A gear motor turns a bearing-mounted spindle in one short housing, and the two shafts need joining. Distances run from the inner ring of the nearest bearing toward the motor.

- Spindle: 8 mm, ends at 10 mm, with a flat 3 mm from its axis between 1 and 10 mm.
- Motor shaft: 8 mm, begins at 11 mm, with a flat of the same depth as far as 26 mm. The motor's boss stands at 28.5 mm.
- The housing centres motor and bearings on one axis. Its bore is 18 mm.
- Two 5 mm holes in the housing, at 6 and 19 mm, are the only access once it is together.
- The joint also backs the bearing's inner ring (12.5 mm outside) and must not touch the outer.
- Torque 0.16 N m at the peak, 600 rpm, both directions, no play.
- Needed: three a year.

Because one housing lines up both shafts, a rigid sleeve will do, and a flexible coupling would not fit the room as easily. It is turned and reamed in one chucking, so the 8.03 mm bore is straight from end to end.

The sleeve is 16 mm across, 1 mm clear of the housing all round, and 26 mm long, which stops 2.5 mm short of the motor's boss. At the bearing's end it steps down to 11.5 mm for the last 2 mm, so it meets the inner ring alone.

One M4 set screw bears on each flat, in line with the access holes. The wall gives each about 4 mm of thread, and a 5 mm screw ends flush with the outside. The peak torque is only 0.16 N m / 4 mm = 40 N at the shaft's surface. Steel holds such short threads through repeated tightening.

CAD program (build123d, mm):

```python
"""Coupling. z runs from its motor end to the bearing's inner ring at z = 26, so the brief's distances are 26 - z."""

from types import SimpleNamespace as Sizes
from build123d import *

EDGE = 0.5  # broken edges and lead-ins
SPINDLE = Sizes(head=16, height=17, nose=11.5, nose_h=2, socket=12, seat=8.001, journal=24, flat_l=9, screw_at=11)
COUPLING = Sizes(d=16, length=26, screws=(7, 20))
MOTOR = Sizes(d=36, can_d=35.8, gear=33, can=57, brake=22, encoder=14, shaft=8, shaft_l=20, flat_l=15, boss=22, boss_h=2.5, circle=28, deep=7)
HIGH = (Align.CENTER, Align.CENTER, Align.MAX)


def turn(angle):
    return Rot(0, 0, angle)


def radial(r, angle, z):
    """A place whose z points away from the axis."""
    return turn(angle) * Pos(r, 0, z) * Rot(0, 90, 0)


def outline(points, plane=Plane.XZ):
    with BuildSketch(plane) as sketch:
        Polygon(*points, align=None)
    return sketch.sketch


def sink(places, d, depth):
    """Holes that go in from each place."""
    with Locations(*places):
        Cylinder(d / 2, depth, align=HIGH, mode=Mode.SUBTRACT)


def ring_section(outside, inside):
    """Both lists run upward, as (diameter, z)."""
    return outline([(d / 2, z) for d, z in outside + inside[::-1]])


def land(d, bottom, top, into=-1):
    """A diameter with a chamfer at each end; into = 1 for a bore."""
    return [(d + into * 2 * EDGE, bottom), (d, bottom + EDGE), (d, top - EDGE), (d + into * 2 * EDGE, top)]


COUPLING_OUT = [*land(COUPLING.d, 0, COUPLING.length - SPINDLE.nose_h), (SPINDLE.nose, COUPLING.length - SPINDLE.nose_h), (SPINDLE.nose, COUPLING.length)]
COUPLING_IN = land(MOTOR.shaft + 0.03, 0, COUPLING.length, 1)
COUPLING_LOCKS = [radial(COUPLING.d / 2, 0, z) for z in COUPLING.screws]

with BuildPart() as part:
    revolve(ring_section(COUPLING_OUT, COUPLING_IN), Axis.Z)
    sink(COUPLING_LOCKS, 4, COUPLING.d / 2)  # tapped M4

result = part.part
```
